- Carries one jaw of an air gripper and slides ±1.1 mm along x; 6,000 a year.
- Datum: blade centre line at roller height; +x outward, z to the tip.
- Rollers: 2 x 1.9 mm, crossed, four a row at 2.7 mm pitch, rows at y ±2.75. A row needs 1.1 mm of run along the finger. Races need 58 HRC; the shop's stainless stops at 52.
- Each end takes a disc and M1.6 x 3 screw, 0.96 mm thick together. Room for everything: x −7.1 to 6.9.
- Drive: round lever tip, 2.6 mm, centred at x −3.45, z −2.5; its corners rise to z −1.89.
- Jaw: blade 4 mm (x) by 5 mm (y), tip at z 17.8; M2.5 along x, 3 and 8.7 mm from the tip.
- Dust seal: silicone collar, opening 2.9 x 3.9 mm, from z 3.5 to 5.4.
- Load: 32 N along x, up to z 25.4.

The base needs hard races and the blade needs tapped threads. 16MnCr5 allows both: it is tapped soft, then case-hardened on the base only. Moulding the metal near to shape saves milling 6,000 from solid; races, notch and jaw faces are ground.

A row spans 3 × 2.7 + 2 = 10.1 mm. An 11.6 mm base gives it 1.5 mm of run, and with discs and screws the finger ends at ±6.76 mm, within the room.

The notch is 2.64 mm wide for the 2.6 mm lever tip. Its roof at z −1.6 clears the rising corners by 0.29 mm, and a relief under the roof frees the grinding wheel.

The collar's groove is 0.3 mm deep and milled all round, so the mould's parting line does not cross the seal. It leaves 3.4 x 4.4 mm, the weakest section: with its rounded corners, 32 × 22/8.2 = 86 MPa.

The part in CadQuery (millimetres):

```python
"""Finger. The right finger; the origin is on the blade's centre line, level with the races. With stock: the blank, before it is grooved, drilled and ground."""

import math
import cadquery as cq

PITCH = {1.6: 0.35, 2: 0.4, 2.5: 0.45, 3: 0.5}
DRILL_POINT = 118
EDGE = 0.5
LEAD = 0.3
BREAK = 0.2
SHAFT_X = 4.8
RAIL_IN = 3
RACE_Z = 47.2
SMALL_M = 1.6
ROLLER_D = 2
VEE_DEPTH = ROLLER_D / math.sqrt(2)  # from the row's centre to the apex of a 90 degree race
RELIEF_W, RACE_LEAD = 0.4, 0.25  # grinding relief at the apex, and the lead-in at each end of a race
STOPPER_THREAD, STOPPER_DRILL = 3.4, 4.1
FINGER_X, FINGER_T, FINGER_W, TIP_Z = 8.25, 4, 5, 65
FINGER_EDGE, FINGER_TIP_R = 0.4, 0.8
JAW_M, JAW_FIRST, JAW_PITCH, JAW_MOUTH = 2.5, 3, 5.7, 2.8  # M2.5 x 0.45 for the user's jaws
BASE_L, BASE_Z, BASE_TOP, BASE_ROOT_R = 11.6, 43.6, 49, 0.8
NOTCH_W, NOTCH_TOP, NOTCH_RELIEF_W, NOTCH_RELIEF_H = 2.64, 45.6, 3, 0.5  # takes the lever's tip, whose corners rise as it swings; relieved for grinding
NOTCH_X = SHAFT_X - FINGER_X
NECK_Z, NECK_H, NECK_DEPTH = 50.6, 2.1, 0.3  # groove for the cover's collar
ROW_Y = (FINGER_W / 2 + RAIL_IN) / 2


def point(d, angle=DRILL_POINT):
    """Length of a drill's point."""
    return d / 2 / math.tan(math.radians(angle / 2))


def core(m):
    """Tap drill of a metric thread."""
    return round(m - PITCH[m], 2)


def drilling(d, depth, wide=None, wide_depth=0, mouth=None, angle=90):
    """A hole down from z = 0: drilled d, opened to 'wide' by tap or reamer, its mouth countersunk at that angle."""
    wide = wide or d
    outline = [(0, 0), (mouth / 2, 0), (wide / 2, -point(mouth - wide, angle))] if mouth else [(0, 0), (wide / 2, 0)]
    if wide_depth:
        outline += [(wide / 2, -wide_depth), (d / 2, -wide_depth)]
    outline += [(d / 2, -depth), (0, -depth - point(d))]
    return cq.Workplane("XZ").polyline(outline).close().revolve(360, (0, 0, 0), (0, 1, 0))


def tapping(m, thread, depth, mouth, angle=90):
    return drilling(core(m), depth, m, thread, mouth, angle)


def race(apex, way, stock=0.0):
    """Section (y, z) of a V-race that opens along y toward 'way', with the relief at its root and stock on its flanks."""
    half, rise = RELIEF_W / 2, stock * math.sqrt(2)
    upper = [(apex, half), (apex + way * (half + rise), half), (apex + way * (VEE_DEPTH + rise), VEE_DEPTH)]
    return upper + [(y, -z) for y, z in reversed(upper)]


def race_mouth(x, apex, z, way, past=0.0):
    """The countersink that leads the rollers into a race's end; its point reaches so far past the apex."""
    return cq.Workplane(obj=cq.Solid.makeCone(
        RACE_LEAD - past, RACE_LEAD + VEE_DEPTH, VEE_DEPTH + past,
        cq.Vector(x, apex - way * past, z), cq.Vector(0, way, 0),
    ))


JAW_Z = [TIP_Z - RACE_Z - JAW_FIRST - k * JAW_PITCH for k in range(2)]
stock = 0.0

low, high, tip = BASE_Z - RACE_Z, BASE_TOP - RACE_Z, TIP_Z - RACE_Z
base = cq.Workplane("XY", origin=(0, 0, low))
finger = (
    base.rect(BASE_L, FINGER_W).extrude(high - low)
    .union(cq.Workplane("XY", origin=(0, 0, low)).rect(FINGER_T + 2 * stock, FINGER_W).extrude(tip - low))
    .edges("|Y and >Z").fillet(FINGER_TIP_R + stock)
    .edges("|Y").filter(lambda e: abs(e.Center().z - high) < 0.01 and abs(e.Center().x) < FINGER_T)
    .fillet(BASE_ROOT_R)
)

# Notch for the lever's tip
notch = (
    cq.Workplane("XZ", origin=(NOTCH_X, 0, low))
    .rect(NOTCH_W - 2 * stock, 2 * (NOTCH_TOP - BASE_Z) - NOTCH_RELIEF_H)
    .extrude(FINGER_W, both=True)
)
relief = (
    cq.Workplane("XZ", origin=(NOTCH_X, 0, NOTCH_TOP - RACE_Z - NOTCH_RELIEF_H / 2))
    .slot2D(NOTCH_RELIEF_W, NOTCH_RELIEF_H)
    .extrude(FINGER_W, both=True)
)
finger = finger.cut(notch).cut(relief).edges("|Y and <Z").chamfer(LEAD)
finger = finger.faces("|Y").edges().filter(lambda e: e.Center().z > high - 0.01).fillet(FINGER_EDGE)

# Groove for the cover's collar, milled all round, so that no parting line crosses the seal
if not stock:
    neck = (
        cq.Workplane("XY", origin=(0, 0, NECK_Z - RACE_Z))
        .rect(FINGER_T - 2 * NECK_DEPTH, FINGER_W - 2 * NECK_DEPTH)
        .extrude(NECK_H)
        .edges("|Z").fillet(EDGE)
    )
    groove = cq.Workplane("XY", origin=(0, 0, NECK_Z - RACE_Z)).rect(BASE_L, BASE_L).extrude(NECK_H).cut(neck)
    finger = finger.cut(groove)

# A race on each side, with a lead-in at both ends
for way in (-1, 1):
    apex = way * (ROW_Y - VEE_DEPTH)
    finger = finger.cut(cq.Workplane("YZ").polyline(race(apex, way, stock)).close().extrude(BASE_L, both=True))
    for k in (-1, 1):
        finger = finger.cut(race_mouth(k * BASE_L / 2, apex, 0, way))

# Threads for the jaws and the stoppers
if not stock:
    stopper = tapping(SMALL_M, STOPPER_THREAD, STOPPER_DRILL, SMALL_M + BREAK)
    for k in (-1, 1):
        side = cq.Workplane(cq.Plane((k * FINGER_T / 2, 0, 0), (0, 0, 1), (k, 0, 0)))
        finger = (
            finger.copyWorkplane(side)
            .pushPoints([(z, 0) for z in JAW_Z])
            .cskHole(JAW_M, JAW_MOUTH, 90)
        )
        finger = finger.cut(stopper.rotate((0, 0, 0), (0, 1, 0), k * 90).translate((k * BASE_L / 2, 0, 0)))

result = finger
```
